- Sits between twelve M8 cap screws of class 12.9 and a cast aluminium link, where the link is bolted to a robot drive.
- The screws are on a 66 mm circle, evenly spaced; their heads are 13 mm across.
- The casting may be pressed to 150 MPa. Its screw holes are 9 mm.
- At one of its two places it goes in through an 80 mm opening, and cables rise through a 46 mm hole in the middle.
- The joint passes 459 N·m by friction, taken as 0.12, and reverses all day.
- 2,000 a year; inside, dry.

To pass 459 N·m at 33 mm radius the joint needs 459 / 0.033 / 0.12 = 116 kN, or 9.7 kN a screw. A bare M8 head bears on 69 mm² and may press with only 10.4 kN, which leaves almost nothing in hand.

One ring under all twelve heads has about 194 mm² a screw, so the casting then allows 29 kN. The screws can be drawn nearly three times as tight. A single ring is also quicker to place than twelve loose washers down a hole.

It is 79 mm outside, which just covers the heads and still passes the 80 mm opening. The 48 mm bore stays back from the cable hole. At 4 mm thick, C45 steel carries the load out from under the heads. It is a flat shape with round holes, so I laser-cut it, deburr it and blacken it.

The part in CadQuery (millimetres):

```python
"""Washer ring M8. Spreads the load of the output screws over the casting"""

import cadquery as cq

CLEARANCE = {2: 2.4, 2.5: 2.9, 3: 3.4, 4: 4.5, 5: 5.5, 6: 6.6, 8: 9, 10: 12}
WASHER_RINGS, WASHER_RING_T = {8: (48, 79), 6: (38, 66)}, 4  # under the output screws of that size: bore and outside

circle, count, first, size = 66, 12, 15, 8  # output screws: screw circle, number, first angle, screw
hole, d = WASHER_RINGS[size]

result = (
    cq.Workplane("XY")
    .circle(d / 2)
    .circle(hole / 2)
    .polarArray(circle / 2, first, 360, count)
    .circle(CLEARANCE[size] / 2)
    .extrude(WASHER_RING_T)
)
```
